- The base slot's centre, at the base's inner face, is the datum; z points out of the enclosure and x along the slot.
- Job: hold a fixed contact of a normally closed signal circuit and bring out its 2 A connection.
- Contact position: y +2.2, z -4. Its 1 mm shank grips 0.61 mm; its head seats at x -6.045 and faces +x.
- Contact load: 0.8 N towards -x.
- Between slot and contact, moving bridges sweep past with their upper edges at z -2.3.
- Slot 2.7 x 0.71 mm, opening at z 3.7 into a sealing well 3.8 x 2 mm that ends at z 5.5.
- Solder point for 0.5 mm² wire, above z 6.3.
- 75 g shock; 20,000 pieces a year.

The contact lies 6 mm from the slot, with moving bridges in between. The arm therefore runs directly under the base, where it is 1.3 mm deep and passes 1 mm above them. Only beyond the bridges does it turn sideways into a 2.4 mm wide flag that hangs down to the contact.

Brass C260, 0.61 mm thick, is cut and bent in a progressive die and silvered. The arm stands on edge. The 0.8 N acts 3.35 mm below its middle and 2.2 mm to one side, which gives 2.68/0.172 + 1.76/0.081 = 37 MPa, low for brass.

Ears seat the tag against the base's inner face, and barbs staked at z 3.7 lock it from outside, under the sealing compound. The stem ends at z 12, with a 1 x 2.5 mm eye at z 9 for the wire.

The model, in CadQuery:

```python
"""Rear break tag."""

import cadquery as cq

CAN_H = 43.3
RIM_GAP = 0.2
SPIGOT_H = 1.5
FLANGE_H = 2
DECK_H = 2
TAG_WELL_H = 1.8
BASE_Z = CAN_H + RIM_GAP - SPIGOT_H
FACE_H = SPIGOT_H + FLANGE_H
TAG_WELL_Z = FACE_H + DECK_H - TAG_WELL_H
POLE_X = -9
POLE_PITCH = 11.5
MAIN_T = 1.21
KEY_OUT = 0.7
KEY_H = 1.3
BARB_OUT, BARB_H = 0.35, 0.7  # staked out of a lug's edges once it is home
AUX_X, AUX_PITCH, AUX_T, AUX_W, AUX_TOP, AUX_TOP_R = -17.5, 6.6, 0.61, 2.6, 12, 1.2
SMALL_EYE = (1, 2.5, 9)  # width, length, height
POLES = [POLE_X + i * POLE_PITCH for i in range(3)]
AUX_Y = [(i - 1.5) * AUX_PITCH for i in range(4)]
CONTACT_SPRING = (0.5, 3.4, 3, 4.25, 4)  # 2.8 N on each closed contact
AUX_SPRING = (0.25, 2.1, 4, 3.8, 2.6)  # 0.8 N on each closed contact
CONTACT_Z = 38
GAP = 1.5
TIP_H = 0.6
BRIDGE_T = 1.52
CONTACT_DROP = BASE_Z - CONTACT_Z
BRIDGE_BACK = MAIN_T / 2 + 2 * TIP_H + GAP + BRIDGE_T  # from a lug's middle to the back of its bridge
WINDOWS = [x - BRIDGE_BACK - CONTACT_SPRING[4] for x in POLES]  # the rear wall of each in the carrier
AUX_ROW_Y, AUX_WALL = 5.5, 1.1
AUX_TIP_H = 0.4
AUX_SHANK_D = 1
FLAG_W, FLAG_R, AUX_BEND_R = 2.4, 0.5, 0.6
MAKE_X = WINDOWS[0] - AUX_WALL  # the face of each bridge
BREAK_X = MAKE_X - 2 * AUX_T - AUX_SPRING[4]
BREAK_FLAG = (BREAK_X - 2 * AUX_TIP_H - AUX_T / 2 - AUX_X, AUX_ROW_Y - AUX_Y[2])


def tag_blank(eye, flag):
    """An auxiliary solder tag; inside, a flag is bent to one side and carries a fixed contact."""
    (eye_w, eye_l, eye_z), (x, reach) = eye, flag
    t = AUX_T / 2
    stem = (
        cq.Workplane("XZ")
        .center(0, AUX_TOP / 2)
        .rect(AUX_W, AUX_TOP)
        .extrude(t, both=True)
        .edges("|Y and >Z")
        .fillet(AUX_TOP_R)
    )
    slot = cq.Workplane("XZ").center(0, eye_z).slot2D(eye_l, eye_w, 90).extrude(t, both=True)
    key = cq.Workplane("XZ").center(0, -KEY_H / 2).rect(AUX_W + 2 * KEY_OUT, KEY_H).extrude(t, both=True)
    arm = (
        cq.Workplane("XY")
        .moveTo(-AUX_W / 2, -t)
        .lineTo(x + t + AUX_BEND_R, -t)
        .tangentArcPoint((x - t, t + AUX_BEND_R), relative=False)
        .lineTo(x - t, reach)
        .lineTo(x + t, reach)
        .lineTo(x + t, t + AUX_BEND_R)
        .tangentArcPoint((x + t + AUX_BEND_R, t), relative=False)
        .lineTo(-AUX_W / 2, t)
        .close()
        .extrude(-KEY_H)
    )
    flag_h = CONTACT_DROP + FLAG_W / 2
    plate = (
        cq.Workplane("YZ", origin=(x, reach, -flag_h / 2))
        .rect(FLAG_W, flag_h)
        .extrude(t, both=True)
        .edges("|X")
        .fillet(FLAG_R)
        .faces(">X")
        .workplane(origin=(x, reach, -CONTACT_DROP))
        .hole(AUX_SHANK_D)
    )
    return stem.cut(slot).union(key).union(arm).union(plate)


def barb(out, foot):
    """The wedge at each edge of a tag, with its foot at the given height."""
    wedge = (
        cq.Workplane("XZ")
        .polyline([(AUX_W / 2, foot), (AUX_W / 2 + out, foot), (AUX_W / 2, foot + BARB_H)])
        .close()
        .extrude(AUX_T / 2, both=True)
    )
    return wedge.mirror("YZ", union=True)


# A barb is split from each edge of a terminal and laid on the base
result = (
    tag_blank(SMALL_EYE, BREAK_FLAG)
    .union(barb(BARB_OUT, TAG_WELL_Z))
    .cut(barb(-BARB_OUT, TAG_WELL_Z + BARB_H))
)
```
